- A fixed tube on a card's sheet-metal ear. It guides a sprung captive thumbscrew and takes its clamping force.
- Datum: the ear's front face, on the screw's axis.
- The ear is steel, 0.8 mm thick, with a 5.4 mm hole countersunk at 90° to 6.2 mm on the rear. The rear face lies against the chassis, so nothing may stand out there.
- The screw's shank is 3 mm. Its 6.6 mm shoulder must land 8.2 mm ahead of the datum.
- A 4.6 mm coil spring round the shank needs a seat 1 mm ahead of the datum.
- The knob's skirt has a 7.55 mm bore, ending in a 6.65 mm lip. The lip must catch 7.5 mm ahead of the datum and slide freely behind that.
- Force: 420 N, clamp plus cable pull.
- 20,000 a year.

One turned piece can be guide, spring seat and both stops. I choose aluminium 6061-T4, because that temper is ductile enough to flare.

The body is 6.4 mm outside, which clears the knob's lip by 0.12 mm all round. A 7.2 x 0.7 mm flange at the front catches that lip. The 5 mm bore clears the spring by 0.2 mm a side and leaves a ring for the screw's shoulder to land on. At the bottom, a 1 mm ledge with a 3.5 mm hole seats the spring and passes the shank.

Behind the body a tail with a 0.4 mm wall goes through the ear. It is turned straight, then flared into the countersink until it ends flush with the rear face.

The tail only keeps the ferrule in place. Clamping force goes through the body's step onto the ear: 420/(π/4 x (6.4² - 5.4²)) = 45 MPa, well within the alloy's strength.

CAD program (OpenSCAD, mm):

```openscad
// Ferrule.

$fn = 96;

PLATE_T = 0.8;
EAR_SINK = 6.2;

FERRULE_D = 6.4;
FERRULE_L = 8.2;
FERRULE_BORE = 5;
TAIL_D = 5.3;
TAIL_BORE = 4.5;

FLANGE_D = 7.2;
FLANGE_L = 0.7;
LEDGE = 1;
LEDGE_BORE = 3.5;

// A round body about z from [diameter, z] corners.
module turned(profile) {
    rotate_extrude()
        polygon([for (p = profile) [p[0] / 2, p[1]]]);
}

// The ferrule with the corners of its tail, from the bore round to the outside.
module ferrule_body(tail) {
    turned([
        [TAIL_D, 0],
        [FERRULE_D, 0],
        [FERRULE_D, FERRULE_L - FLANGE_L],
        [FLANGE_D, FERRULE_L - FLANGE_L],
        [FLANGE_D, FERRULE_L],
        [FERRULE_BORE, FERRULE_L],
        [FERRULE_BORE, LEDGE],
        [LEDGE_BORE, LEDGE],
        [LEDGE_BORE, 0],
        [TAIL_BORE, 0],
        each tail
    ]);
}

flare = (EAR_SINK - TAIL_D) / 2;

ferrule_body([
    [TAIL_BORE, flare - PLATE_T],
    [TAIL_BORE + 2 * flare, -PLATE_T],
    [EAR_SINK, -PLATE_T],
    [TAIL_D, flare - PLATE_T]
]);
```
